At the elbow end of a robot's lower arm, a round opening of 180 mm gives access to joint screws and cables, and needs a removable lid. The milled rim round it is flat and 224 mm across outside. It is a lip 14 mm thick, with four M6 threads right through it, on a 200 mm circle about the same centre, at 45° to the arm's length. The lid carries no load beyond knocks and a hand leaning on it, and keeps dust and oil mist off the cables. People touch its edge when they take it off. Production is 600 a year.

Since the rim is flat and milled, the lid can be a plain disc with no bends. I cut it by laser from 2.5 mm DC01 sheet, which is stiff enough across 180 mm for a leaning hand and needs no ribs.

At 220 mm across it covers 20 mm of rim all round and stays 2 mm inside the casting's outer edge, so a small offset doesn't show as an overhang. The four holes are 6.6 mm on the 200 mm circle, in the middle of the land, with 6.7 mm of sheet outside them. An M6 x 16 screw then has 13.5 mm of thread in the arm.

The disc is tumbled after cutting to take the sharpness off the edge, and painted against rust.

The model, in CadQuery:

```python
"""Elbow cover, placed as on the arm: the origin is on the shoulder axis, x runs along the arm to the opening's centre at 870, and the lid lies on the rim at y = 264, its outer face toward +y."""

import cadquery as cq

LOWER_ARM = 870
CLEAR = {3: 3.4, 4: 4.5, 5: 5.5, 6: 6.6, 8: 9, 10: 11, 12: 13.5, 20: 22}

HUB_FAR = 264
ELBOW_AT = (LOWER_ARM, 0)
ELBOW_COVER_D = 220
SHEET = 2.5  # flat covers

cover = (
    cq.Workplane("XZ", origin=(0, HUB_FAR, 0))
    .center(*ELBOW_AT)
    .circle(ELBOW_COVER_D / 2)
    .polarArray((ELBOW_COVER_D - 20) / 2, 45, 360, 4)
    .circle(CLEAR[6] / 2)
    .extrude(-SHEET)
)

result = cover
```
